The moving body of a screw slide, carrying 45 kg and 445 N thrust. Sizes from the screw's axis and mid-length; x across, y along.

- Load: 1/4-20 inserts (8 mm outside, 6.35 long) at x ±15.875, y ±28.575
- Guide inside: 25.4 wide, top at 8.6; base top at −13.5
- Toothed liners, 82.8 long: right, dovetailed 20 degrees, arched back at radius 17.6, clamped by four M6 screws at y ±9.525, ±28.575; left, loose, 15.8 high, flat back, wall at x −17.8 and M6 screws at y ±9.525
- Liner wedge, sprung, 72 long: slides along the wall behind the left liner, in the pocket's lower corner, and presses the liner onto the guide by pads at y ±30; a 2 mm pin from the left, at y 28.575, holds it back for fitting
- Split nut: heads 14 x 68.0, heights 11 to 19; tongues 8.4 wide below; M6 keepers from both ends and a 5.9 mm cotter (y −1.5) with M8 plug from the right, all at 15.4
- Cover over the nut
- Skid pegs, 3.1 mm: x ±21, y 0, ±36
- Sensor flag: M3, right side, y ±20, height 18
- At most 34 high
- 2,000 a year

The liner pockets, the guide's throat and the cover's dovetail all run lengthwise, so they come from one 6061-T6 extrusion. Milling adds the nut recess and the holes, and skims the top flat.

The body is 83 mm long. Around the 68.3 mm nut recess that leaves end walls over 7 mm thick, which hold the keepers' threads and take thrust one way. At 50.8 mm wide, the side walls outside the liners are over 7 mm thick, for the M6 threads.

The roof is at 9.3, so it clears the guide by 0.7. The top is at 23.6, which leaves room for a 2.4 mm deep cover groove over the nut. The legs end at −9.9, which leaves 3.6 mm over the base for skids.

The left pocket has two lips that keep its loose liner in. Two plain holes in that side, at y ±28.575, let a pin reach in behind the liner. The insert holes are tapped 10.5 mm deep. Black anodising finishes it.

The model, in build123d:

```python
"""Carriage. About the screw's axis and its own middle."""

from math import radians, tan
from build123d import *

DIE_R = 0.4  # least corner radius of the extrusion dies
EDGE = 0.4  # lead-in chamfers
CAR_L, CAR_W, CAR_TOP, CAR_H, CAR_CHAMFER = 83, 50.8, 23.6, 33.5, 1
CAR_BOTTOM = CAR_TOP - CAR_H
ROOF, ROOF_R, THROAT_W, JAW_W = 9.3, 2, 25.8, 22.4
LOAD_X = 31.75
LOAD_Y = 57.15
INSERT_D = 8
INSERT_TAP_DEPTH, INSERT_DRILL, INSERT_DRILL_DEPTH = 10.5, 6.7, 12.5  # full thread for the insert and three pitches more
SIDE_SPACING, SIDE_D = 19.05, 6  # four holes in each side
SIDE_YS = [SIDE_SPACING * (k - 1.5) for k in range(4)]
FLAG_SPAN, FLAG_Z, FLAG_D, FLAG_TAP_DEPTH, FLAG_DRILL, FLAG_DRILL_DEPTH = 40, 18, 3, 6, 2.5, 8  # M3 for the optional sensor flag
STRIP_W = 17.1
STRIP_T = 2.4
STRIP_ANGLE = 18
DETENT_Y = 37.5
DIMPLE_D = 4
PEG_X = 21
PEG_YS = (-36, 0, 36)
PEG_HOLE = 3
PEG_HOLE_DEPTH = 5
POCKET_R, POCKET_BACK, MOUTH_HALF, HOOK_ANGLE = 18, 17.8, 7.2, 20
FLOAT_HALF, LIP_BACK = 8, 13.9  # the floating liner's pocket, and the lips that keep it in
LINER_FLOOR = 14.8
LINER_INNER = 7.6
PARK_HOLE = 2.5
PARK_MOUTH_DEPTH = 3
NUT_BUTT = -34.1
NUT_OUT = 7
NUT_UNDER = 11
TONGUE_OUT = 4.2
TAKE_UP = 0.08
NUT_FIT, NUT_BACK, RECESS_R = 0.05, 0.25, 2.2  # NUT_BACK: the sliding portion's way back; it has 0.8 to go on
RECESS_FROM, RECESS_TO = NUT_BUTT + TAKE_UP, NUT_BACK - NUT_BUTT - TAKE_UP
KEEPER_Z = 15.4
WEDGE_HOLE = 6
WEDGE_HOLE_END = -17.5
WEDGE_Y = -1.5
PLUG_D = 8
PLUG_TAP_DEPTH = 10.3
PLUG_DRILL = 6.8
PLUG_DRILL_DEPTH = 12.3
DRILL_POINT = 140
FROM_ABOVE = (Align.CENTER, Align.CENTER, Align.MAX)


def slope(angle):
    return tan(radians(angle))


def both_sides(right):
    """A right half's corners, followed by their mirror images."""
    return right + [(-x, z) for x, z in reversed(right)]


def blind_hole(d, depth, tap_d=0, tap_depth=0):
    """The room of a drilled hole with its point, from z = 0 down; it may be tapped or reamed."""
    with BuildPart() as hole:
        Cylinder(d / 2, depth, align=FROM_ABOVE)
        with Locations((0, 0, -depth)):
            Cone(0, d / 2, d / 2 / slope(DRILL_POINT / 2), align=FROM_ABOVE)
        if tap_d:
            Cylinder(tap_d / 2, tap_depth, align=FROM_ABOVE)
    return hole.part


def dovetail_section(behind=0, draft=0):
    """The fixed liner's pocket on the +x side, or the liner in it: a dovetail under an arch."""
    upper = [(LINER_INNER, MOUTH_HALF - (THROAT_W / 2 - LINER_INNER) * slope(draft)), (THROAT_W / 2, MOUTH_HALF),
             (POCKET_R, MOUTH_HALF + (POCKET_R - THROAT_W / 2) * slope(HOOK_ANGLE))]
    with BuildSketch() as section:
        Circle(POCKET_R - behind)
        Polygon(*[(x, -z) for x, z in upper], *reversed(upper), align=None, mode=Mode.INTERSECT)
        fillet(section.vertices().filter_by(lambda v: v.X > THROAT_W / 2 + 1 and abs(v.Y) > MOUTH_HALF), DIE_R)
    return section.sketch


def float_section(behind=0, shoulder=LIP_BACK, fit=0, draft=0):
    """The floating liner's pocket, turned to the +x side, or the liner in it: parallel behind two lips, with a flat back."""
    back, neck = POCKET_BACK - behind, MOUTH_HALF - fit / 2
    upper, lower = ([(LINER_INNER, neck - (shoulder - LINER_INNER) * slope(draft)), (shoulder, neck), (shoulder, half), (back, half - (back - shoulder) * slope(draft))]
                    for half in (FLOAT_HALF, FLOAT_HALF - fit))
    with BuildSketch() as section:
        with Locations((-behind, 0)):
            Circle(POCKET_R)
        Rectangle(POCKET_R, POCKET_R, align=(Align.MIN, Align.MAX))
        Polygon(*[(x, -z) for x, z in lower], *reversed(upper), align=None, mode=Mode.INTERSECT)
        fillet(section.vertices().filter_by(lambda v: v.X > shoulder + 1 and v.Y > MOUTH_HALF), DIE_R)
    return section.sketch


def carriage_section(stock=0):
    """The carriage's extrusion, with stock on its top to be skimmed."""
    side, top, hook = CAR_W / 2, CAR_TOP + stock, slope(STRIP_ANGLE)
    with BuildSketch() as section:
        Polygon(*both_sides([(side - CAR_CHAMFER, CAR_BOTTOM), (side, CAR_BOTTOM + CAR_CHAMFER), (side, CAR_TOP - CAR_CHAMFER), (side - CAR_CHAMFER - stock, top)]), align=None)
        Polygon(*both_sides([(STRIP_W / 2 + STRIP_T * hook, CAR_TOP - STRIP_T), (STRIP_W / 2 - stock * hook, top)]), align=None, mode=Mode.SUBTRACT)
        fillet(section.vertices().filter_by(lambda v: abs(v.Y - CAR_TOP + STRIP_T) < 0.01), DIE_R)
        Polygon(*both_sides([(JAW_W / 2, CAR_BOTTOM), (JAW_W / 2, CAR_BOTTOM + CAR_CHAMFER), (THROAT_W / 2, -MOUTH_HALF), (THROAT_W / 2, ROOF)]), align=None, mode=Mode.SUBTRACT)
        fillet(section.vertices().filter_by(lambda v: abs(v.Y - ROOF) < 0.01), ROOF_R)
        add(dovetail_section(), mode=Mode.SUBTRACT)
        add(mirror(float_section(), Plane.YZ, mode=Mode.PRIVATE), mode=Mode.SUBTRACT)
        # relief for the edge of the liner wedge
        with Locations((DIE_R / 2 - POCKET_BACK, DIE_R / 2 - FLOAT_HALF)):
            Circle(DIE_R, mode=Mode.SUBTRACT)
    return section.sketch


middle, length, width = (RECESS_FROM + RECESS_TO) / 2, RECESS_TO - RECESS_FROM, 2 * (NUT_OUT + NUT_FIT)
with BuildPart() as carriage:
    with BuildSketch(Plane.XZ):
        add(carriage_section())
    extrude(amount=CAR_L / 2, both=True)
    # recess for the nut's heads, and a well that guides its tongues, relieved at the corners
    with BuildSketch(Plane.XY.offset(NUT_UNDER - NUT_FIT)), Locations((0, middle)):
        RectangleRounded(width, length, RECESS_R)
    extrude(amount=CAR_TOP, mode=Mode.SUBTRACT)
    with BuildSketch(), Locations((0, middle)):
        Rectangle(2 * (TONGUE_OUT + NUT_FIT), length)
        with GridLocations(0, length - 2 * RECESS_R, 1, 2):
            SlotOverall(width, 2 * RECESS_R)
    extrude(amount=NUT_UNDER, mode=Mode.SUBTRACT)
    with BuildSketch(Plane.XY.offset(CAR_TOP - STRIP_T)), Locations((0, middle)):
        RectangleRounded(width + 2 * EDGE, length + 2 * EDGE, RECESS_R + EDGE)
    extrude(amount=-EDGE, taper=45, mode=Mode.SUBTRACT)
    # a dimple at each end, so that the strip's detent latches either way round
    with Locations((0, 0, CAR_TOP - STRIP_T)), GridLocations(0, 2 * DETENT_Y, 1, 2):
        Cone(0, DIMPLE_D / 2, DIMPLE_D / 2, align=FROM_ABOVE, mode=Mode.SUBTRACT)
    # M6 through both end walls for the nut's keepers
    with BuildSketch(Plane.XZ), Locations((0, KEEPER_Z)):
        Circle(SIDE_D / 2)
    extrude(amount=CAR_L / 2, both=True, mode=Mode.SUBTRACT)
    # cross hole for the nut wedge, tapped M8 for its plug
    with Locations(Location((CAR_W / 2, WEDGE_Y, KEEPER_Z), (0, 90, 0))):
        add(blind_hole(WEDGE_HOLE, CAR_W / 2 - WEDGE_HOLE_END), mode=Mode.SUBTRACT)
        add(blind_hole(PLUG_DRILL, PLUG_DRILL_DEPTH, PLUG_D, PLUG_TAP_DEPTH), mode=Mode.SUBTRACT)
    # load holes, tapped for the inserts
    with Locations((0, 0, CAR_TOP)), GridLocations(LOAD_X, LOAD_Y, 2, 2):
        add(blind_hole(INSERT_DRILL, INSERT_DRILL_DEPTH, INSERT_D, INSERT_TAP_DEPTH), mode=Mode.SUBTRACT)
    # side holes: M6 for the liner screws, but the outer two on the left open onto the wedge's pads
    for side, ys in ((1, SIDE_YS), (-1, SIDE_YS[1:3])):
        with BuildSketch(Plane.YZ), Locations([(y, 0) for y in ys]):
            Circle(SIDE_D / 2)
        extrude(amount=side * CAR_W / 2, mode=Mode.SUBTRACT)
    with Locations([Location((-CAR_W / 2, y, 0), (0, -90, 0)) for y in SIDE_YS[::3]]):
        add(blind_hole(INSERT_DRILL, PARK_MOUTH_DEPTH), mode=Mode.SUBTRACT)
        Hole(PARK_HOLE / 2, CAR_W / 2 - LINER_FLOOR)
    # holes for the flag and the skids
    with Locations([Location((CAR_W / 2, end * FLAG_SPAN / 2, FLAG_Z), (0, 90, 0)) for end in (-1, 1)]):
        add(blind_hole(FLAG_DRILL, FLAG_DRILL_DEPTH, FLAG_D, FLAG_TAP_DEPTH), mode=Mode.SUBTRACT)
    with Locations([Location((side * PEG_X, y, CAR_BOTTOM), (180, 0, 0)) for side in (-1, 1) for y in PEG_YS]):
        add(blind_hole(PEG_HOLE, PEG_HOLE_DEPTH), mode=Mode.SUBTRACT)

result = carriage.part
```
